Please design the storage level between the legs of a parts washer. It also ties the four legs together, so it has to be stiff in its own plane.

The legs are upright steel angles, 80 x 80 x 1.5 mm, with their outer corners on a rectangle of 980 x 470 mm. Each leg has one 7 mm hole in each flange, 40 mm from its outer corner and 273 mm above the floor, for M6 x 12 screws with nuts.

It carries 50 kg of cans and tools, spread out. A waste can 250 mm high has to stand on it under the drain plug, whose lower end is 578 mm above the floor. Dirty degreaser will drip on it and must not collect in corners. We build 3,000 washers a year.

One sheet of 1.2 mm DC01, laser-cut and folded, serves as both shelf and tie. It measures 977 x 467 mm, so its flanges lie flat against the inside of the legs.

The flanges point down. Drips then run off the edge, and the nuts are reached from below. Eight 7 mm holes sit at mid-flange, 15 mm below the top face, which puts that face 288 mm above the floor. That leaves 290 mm under the drain plug for the can.

The 30 mm flange depth comes from the load. Each long side carries 250 N over 900 mm between screws, or 28 N m. A flange with 30 mm of panel has a section modulus of about 290 mm³, which gives 97 MPa. A 20 mm flange would reach about 210 MPa, beyond the 140 MPa I count on.

The panel has no ribs and will dish a little under heavy cans.

CAD program (OpenSCAD, mm):

```openscad
// Lower shelf, drawn upside down: its top face lies on z = 0 and its flanges point up.
// The origin is the middle of the top face, which sits 288 mm above the floor.

$fn = 96;

SHEET = 1.2;
STRIP = 1.5;
SEAM = 0.2;  // flanges stop this short of each other at a corner
STAND_L = 980;
STAND_W = 470;
LEG_W = 80;
BOLT_HOLE = 7;
SHELF_H = 30;
QUARTERS = [[-1, -1], [1, -1], [1, 1], [-1, 1]];
eps = 0.01;

function arc(c, r, from, to, n = 24) =
    [for (i = [0:n]) let (a = from + (to - from) * i / n) [c + r * cos(a), c + r * sin(a)]];

// A strip along x, bent up from z = 0 to a wall on y = 0.
module folded(t, length) {
    rotate([90, 0, 90])
        linear_extrude(length, center = true)
            polygon(concat(
                [[0, 3 * t]],
                arc(2 * t, 2 * t, 180, 270),
                [[3 * t, 0], [3 * t, t]],
                arc(2 * t, t, 270, 180),
                [[t, 3 * t]]
            ));
}

// A panel with flanges folded up on all four sides.
module pan(length, width, height) {
    t = SHEET;
    translate([-(length - 4 * t) / 2, -(width - 4 * t) / 2, 0])
        cube([length - 4 * t, width - 4 * t, t]);
    for (side = [0, 90, 180, 270]) {
        along = side % 180 == 0 ? length : width;
        across = side % 180 == 0 ? width : length;
        rotate(side) translate([0, -across / 2, 0]) {
            folded(t, along - 4 * t);
            translate([-along / 2 + t + SEAM, 0, 2 * t])
                cube([along - 2 * (t + SEAM), t, height - 2 * t]);
        }
    }
}

// Places (from the corner, height) on both outer faces of an angle, z outward.
module on_flanges(s, z) {
    translate([s, 0, z]) rotate([90, 0, 0]) children();
    translate([0, s, z]) rotate([0, -90, 0]) children();
}

module corners() {
    for (k = [0:3])
        translate([QUARTERS[k][0] * STAND_L / 2, QUARTERS[k][1] * STAND_W / 2, 0])
            rotate(90 * k) children();
}

module hole(r, depth) {
    translate([0, 0, -depth - eps]) cylinder(r = r, h = depth + 2 * eps);
}

difference() {
    pan(STAND_L - 2 * STRIP, STAND_W - 2 * STRIP, SHELF_H);
    corners()
        on_flanges(LEG_W / 2, SHELF_H / 2)
            hole(BOLT_HOLE / 2, STRIP + SHEET);
}
```
